At the elbow of a picking robot's arm, one shaft carries a crank in its middle and a forearm rod on each side. Outward from the middle plane, alike on both sides, it passes through the crank to 13.75 mm, a spacer to 16.25, a bearing to 24.25 (bores of 12 mm, the spacer's 12.1), a spacer with a 10.1 mm bore to 50, and a rod's ball with a 10 mm bore to 64; an M10 nut, 8.4 high, then clamps the stack at 20 N m. A shove on the platform loads the two balls with 830 N each, in opposite directions and square to the shaft. It is dry there, and 200 are made a year.

The worst section is just outside the bearing, where the shaft has stepped down to 10 mm. From there to the ball's middle is about 33 mm, so 830 N bends it with 27 N m, or some 280 MPa. The nut's 10 kN adds about 130 MPa. Common 303 bar would yield, so I use tempered 420 with 600 MPa at yield.

The shaft is turned on centres, and its middle is then ground to 11.99 mm, so that crank and bearings slide on with hardly any play. This seat ends 23.75 mm from the middle, half a millimetre inside the bearing's outer face. The outer spacer therefore presses on the inner ring and never on the shaft's step.

Both ends are 9.98 mm for the balls and threaded M10 from 64 mm outward. With 150 mm overall, each end stands 2.6 mm out of its nut. The shaft is symmetrical and can go in either way round.

The part in build123d (millimetres):

```python
"""Elbow shaft."""

from build123d import *

BEARING_D = 12
BEARING_W = 8
BEARING_RIM_T = 2.25
BEARING_SEAT_Y = 22                           # underside of each elbow bearing's rim
BEARING_Y = BEARING_SEAT_Y + BEARING_RIM_T - BEARING_W
SHAFT_END = 75
SHAFT_PLAY, BALL_PLAY = 0.01, 0.02            # off the seat of the bearings, and off the pins that carry a rod end's ball
BIG_END = dict(d=10, pitch=1.5, ball=19.05, width=14, ring=26, ring_w=10.5, h=43, shank=15, collar=19, collar_l=6.5, flats=17, depth=21)
SHAFT_SEAT = BEARING_Y + BEARING_W - 0.5
SEAT_R, JOURNAL_R = (BEARING_D - SHAFT_PLAY) / 2, (BIG_END["d"] - BALL_PLAY) / 2
SHAFT_HALF = [(SEAT_R, SHAFT_SEAT - 0.5), (SEAT_R - 0.5, SHAFT_SEAT), (JOURNAL_R, SHAFT_SEAT), (JOURNAL_R, SHAFT_END - 1.1), (JOURNAL_R - 1.1, SHAFT_END), (0, SHAFT_END)]
profile = [(r, -z) for r, z in SHAFT_HALF[::-1]] + SHAFT_HALF

with BuildPart() as body:
    with BuildSketch(Plane.XZ):
        Polygon(*profile, align=None)
    revolve(axis=Axis.Z)

result = body.part.solid()
```
